A worm joins a small motor to the wheel that turns a cleaning robot's pad. All positions are in mm along the worm's axis, from the plane of the wheel's axis, positive toward the motor.

- Wheel: acetal, 66 teeth, normal module 1, pressure angle 14.5°, right-hand helix of 8.21°, pitch diameter 66.7, 8 wide. Centre distance 36.84. Its teeth are 1.84 thick at the pitch line; 0.2 of backlash is wanted.
- One turn of the wheel takes 66 turns of the worm.
- Motor: shaft 3.175 across, tapered to 2.6 over its last 0.7, its end at 16 and the motor's face at 29.5. It gives 38 mN m at 4,200 rpm and may float along its axis.
- Far end: a 684 bearing (4 x 9 x 4) from -23 to -19, held in the housing. It alone takes the thrust, 75 N at a stall, in both directions.
- Room: 10.4 across, but in the housing's walls beside the bearing 6.8 from -19 to -17, and 7.7 from -25 to -23.
- Greased, in dry air. 200,000 a year.

A ratio of 66 on 66 teeth means a single start, with a lead of 3.17 mm. I take a pitch diameter of 7 mm, which gives the lead angle of 8.21° that the wheel's helix asks for. Over the thread the worm is then 9 mm across, inside the 10.4 mm of room.

Brass cuts fast and runs well against greased acetal. The wheel's plastic teeth are the thick ones, so the brass thread is only 1.14 mm thick at the pitch line, and that leaves the 0.2 mm of backlash. The thread is 14 mm long, bevelled at both ends.

The motor end is a hub with a 3.15 mm reamed bore, pressed 7 mm onto the shaft as far as the bore's floor. The other end is a 4 mm journal. A 5.4 mm collar stops the bearing on one side, and a groove for a retaining clip on the other, so thrust is held both ways. Bore, thread and journal are cut in one chucking, which keeps them in line.

CAD program (build123d, mm):

```python
"""Worm."""

import math
from functools import cache
from build123d import *

MODULE = 1
TEETH = 66
WORM_D = 7
PRESSURE_ANGLE = 14.5
BACKLASH = 0.2                  # the centres may close by 0.25; one mould core forms the seats of worm and wheel, within 0.1
THICKER = 0.25                  # the acetal teeth gain this from the brass thread
LEAD_ANGLE = math.degrees(math.asin(MODULE / WORM_D))
WHEEL_D = MODULE * TEETH / math.cos(math.radians(LEAD_ANGLE))
LEAD = math.pi * WHEEL_D / TEETH
WORM_HALF, WORM_NECK_D, WORM_NECK, WORM_HUB_D, WORM_HUB_END = 7, 4.4, 12, 8, 23
WORM_JOURNAL, WORM_COLLAR, WORM_BEARING_X, WORM_TIP = 4, 5.4, -23, -25.2
CLIP_D, CLIP_T = 3.2, 0.6
SMALL_BEARING = (4, 9, 4)
MOTOR_X = 29.5
MOTOR_SHAFT_L = 13.5
PRESS_BORE, PRESS_DRILL = 3.15, 3       # reamed H7, for the motors' 1/8 inch shafts, which stop on the drilled hole's flat floor
WORM_BORE_END = MOTOR_X - MOTOR_SHAFT_L
SUB = Mode.SUBTRACT


def section(*points, plane=Plane.XZ):
    """A closed section through points (r, z) or (r, z, corner radius)."""
    with BuildSketch(plane) as sketch:
        Polygon(*[p[:2] for p in points], align=None)
        for p in points:
            if len(p) > 2:
                fillet(sketch.vertices().sort_by_distance((p[0], p[1], 0))[0], p[2])
    return sketch.sketch


PRESSURE = math.radians(PRESSURE_ANGLE)
WORM_TIP_R, WORM_ROOT_R = WORM_D / 2 + MODULE, WORM_D / 2 - 1.25 * MODULE
WORM_GAP = LEAD / 2 + THICKER + BACKLASH - 2 * 1.25 * MODULE * math.tan(PRESSURE)        # width of the groove's floor
WORM_BEVEL = 2
WORM_STEP = WORM_BEARING_X + SMALL_BEARING[2]
CLIP_X = (WORM_BEARING_X - CLIP_T - 0.05, WORM_BEARING_X)


@cache
def make_worm():
    """Single start, right hand; z runs toward the motor."""
    journal, neck, hub, fit, drill = WORM_JOURNAL / 2, WORM_NECK_D / 2, WORM_HUB_D / 2, PRESS_BORE / 2, PRESS_DRILL / 2
    with BuildPart() as turn:
        with BuildLine() as path:
            Helix(LEAD, LEAD, WORM_D / 2)
        wide = WORM_GAP / 2 + (WORM_TIP_R + 0.1 - WORM_ROOT_R) * math.tan(PRESSURE)
        sweep(section((WORM_ROOT_R, -WORM_GAP / 2), (WORM_TIP_R + 0.1, -wide), (WORM_TIP_R + 0.1, wide), (WORM_ROOT_R, WORM_GAP / 2)), path.line, is_frenet=True)
    with BuildPart() as worm:
        revolve(section((0, WORM_TIP), (journal - 0.3, WORM_TIP), (journal, WORM_TIP + 0.3), (journal, CLIP_X[0]), (CLIP_D / 2, CLIP_X[0]), (CLIP_D / 2, CLIP_X[1]), (journal, CLIP_X[1]),
                        (journal, WORM_STEP), (WORM_COLLAR / 2, WORM_STEP), (WORM_COLLAR / 2, -WORM_NECK), (neck, -WORM_NECK), (neck, -WORM_HALF), (WORM_TIP_R, WORM_BEVEL - WORM_HALF),
                        (WORM_TIP_R, WORM_HALF - WORM_BEVEL), (neck, WORM_HALF), (neck, WORM_NECK), (hub, WORM_NECK), (hub, WORM_HUB_END - 0.3), (hub - 0.3, WORM_HUB_END),
                        (fit + 0.3, WORM_HUB_END), (fit, WORM_HUB_END - 0.3), (fit, WORM_BORE_END + 0.5), (drill, WORM_BORE_END + 0.5), (drill, WORM_BORE_END), (0, WORM_BORE_END)), Axis.Z)
        for k in range(-3, 3):
            with Locations((0, 0, k * LEAD)):
                add(turn.part, mode=SUB)
    return worm.part


result = make_worm()
```
